- Keeps fingers and coarse objects out of a live heater at the air outlet of a hair styler.
- Sits across the air stream, between the end of the heater's mica sleeve (29 mm outside, 28 mm inside) and four fins.
- The seat in the fins is 29.1 mm across. The fins leave a free opening 27.2 mm across.
- Room along the axis: 0.6 mm from the mica sleeve to the tip of a fixed cone in front.
- Nothing thicker than 4.5 mm may pass.
- Open area at least 400 mm², for about 9 L/s of air at up to 127 °C.
- Nothing else holds it, and it carries no load but a probing finger.
- Yearly need: 200,000.

A thin flat grid fits the 0.6 mm of room, and at this volume it is stamped. Stainless steel doesn't rust in damp air or soften near the heater. I choose 0.4 mm sheet.

The disc is 29 mm across, so it drops into the seat and is trapped by the mica sleeve.

Six straight slots, 3.7 mm wide, stop anything of 4.5 mm as long as the webs hold. The webs between them are 0.7 mm, wider than the sheet is thick, so they can be pierced cleanly. The slots end on a 27.2 mm circle, in line with the fins' opening, which leaves a 0.9 mm rim at their corners.

Less the cross bars below, they open about 427 mm², out of 581 mm² inside that circle, where at least 400 mm² is needed.

Alone, the webs would be too weak for a probing finger: 5 N at the middle of the longest, 27.2 mm between built-in ends, gives 5 × 27.2 / 8 = 17 N·mm on 0.7 × 0.4² / 6 = 0.0187 mm³, or 910 MPa, where soft stainless sheet yields at about 250 MPa. They would bend and spread, and let a 4.5 mm object through to the live heater.

So two cross bars from rim to rim, 1 mm wide and centred 4 mm either side of the middle, tie the webs, and the sheet is half-hard, which yields at about 760 MPa. The longest stretch of web is then 9.6 mm, from the middle of a bar to the rim. Taken with loose ends, 5 N halfway along it gives 5 × 9.6 / 4 = 12 N·mm, or about 640 MPa. The bars are wider and share their load with all the webs, so they are stressed less.

At 10 N a web stays slightly bent, but it doesn't fold. For that it must yield right through, both under the push and at the bar, which takes 0.7 × 0.4² / 4 × 760 = 21 N·mm at each, or a push of 6 × 21 / 9.6 = 13 N.

The slot corners have 0.5 mm radii, which spares the punches. The bars part each slot into three openings. Every other slot is pierced at a time, its middle opening at one station and its outer two at the next, so the die has four stations and keeps thick walls between the openings. The blank is then cut and tumbled to remove the burrs.

The part in CadQuery (millimetres):

```python
"""Outlet guard, of half-hard stainless sheet."""

import cadquery as cq

HEATER_R = 14.5
GUARD_T, GUARD_SLOTS, GUARD_WEB, GUARD_RIM, GUARD_CORNER = 0.4, 6, 0.7, 0.9, 0.5
GUARD_BAR, GUARD_BAR_X = 1, 4  # two cross bars tie the webs


def guard_slots():
    """The corners of each slot."""
    r = HEATER_R - GUARD_RIM
    pitch = (2 * r - 1.4 + GUARD_WEB) / GUARD_SLOTS
    edges = [(k * pitch + GUARD_WEB / 2, (k + 1) * pitch - GUARD_WEB / 2) for k in range(-GUARD_SLOTS // 2, GUARD_SLOTS // 2)]
    return [[(s * (r**2 - y**2) ** 0.5, y) for s, y in ((-1, low), (1, low), (1, high), (-1, high))] for low, high in edges]


guard = cq.Workplane("XY").circle(HEATER_R).extrude(GUARD_T)
bars = cq.Workplane("XY").pushPoints([(-GUARD_BAR_X, 0), (GUARD_BAR_X, 0)]).rect(GUARD_BAR, 2 * HEATER_R).extrude(GUARD_T)
for corners in guard_slots():
    slot = cq.Workplane("XY").polyline(corners).close().extrude(GUARD_T).cut(bars).edges("|Z").fillet(GUARD_CORNER)
    guard = guard.cut(slot)

result = guard
```
